The checkweigher stands on a hollow, wedge-shaped stainless base, and we lift the whole machine, 170 kg, with forks under its floor. Please design the upright rib that ties floor, sloping deck and column wall together. Two ribs share the load, so count on 850 N each.

Datum: the corner where the floor's top meets the column wall. The deck's underside is 240.5 mm above it at the wall and falls at 16.9° toward the toe. The toe's inner face is 492 mm from the wall, and the bend between deck and toe has an inside radius of 3 mm. All these sheets are 304.

The base breathes through a single vent in the bay between the ribs, so air must get past each rib. The inside stays damp at times. We need 600 a year.

The rib works as a web between floor and deck, so a flat plate on edge is enough. I cut it from the same 3.04 mm 304 sheet as the walls; it then welds to them without a change of metal and doesn't rust in the damp. Over a 100 mm wide fork, 850 N gives only 850/(100 × 3.04) = 2.8 MPa.

Its outline follows floor, wall and deck, so that all three edges can be welded. It is 480 mm long and ends 12 mm short of the toe, which keeps its corner out of the deck's bend and leaves a way for air.

An 80 mm hole near mid-height, 120 mm from the wall, is a second air passage and takes out 0.12 kg. Laser cutting makes outline and hole in one go, and nothing is bent.

The part in FreeCAD (millimetres):

```python
"""Base rib. Ties floor, deck and front wall together

The brief's datum, where the floor's top meets the column's front wall, is x = 300, z = 6.35.
The toe lies toward -x, and y = 0 is the middle of the rib's thickness.
"""

import FreeCAD as App
import Part
from FreeCAD import Vector

Y = Vector(0, 1, 0)
SHEET = 3.04
PLATE = 6.35
TOE_X = -195
FRONT_X = 300
TOE_H, HEEL_H = 100, 250
BASE_SLOPE = Vector(FRONT_X - TOE_X, 0, HEEL_H - TOE_H).normalize()
BASE_NORMAL = BASE_SLOPE.cross(Y)
RIB_TOE = 15
RIB_EYE_AT = (180, 100)
RIB_EYE_D = 80


def outline(y, corners):
    """A closed face at y through corners (x, z)."""
    points = [Vector(x, y, z) for x, z in corners]
    return Part.Face(Part.makePolygon(points + points[:1]))


under = Vector(TOE_X, 0, TOE_H) - BASE_NORMAL * SHEET
toe = under + BASE_SLOPE * RIB_TOE
heel = toe + BASE_SLOPE * ((FRONT_X - toe.x) / BASE_SLOPE.x)
rib = outline(-SHEET / 2, [(toe.x, PLATE), (FRONT_X, PLATE), (FRONT_X, heel.z), (toe.x, toe.z)]).extrude(Y * SHEET)
eye_x, eye_z = RIB_EYE_AT
rib = rib.cut(Part.makeCylinder(RIB_EYE_D / 2, SHEET, Vector(eye_x, -SHEET / 2, eye_z), Y))

result = rib
Part.show(result)
```
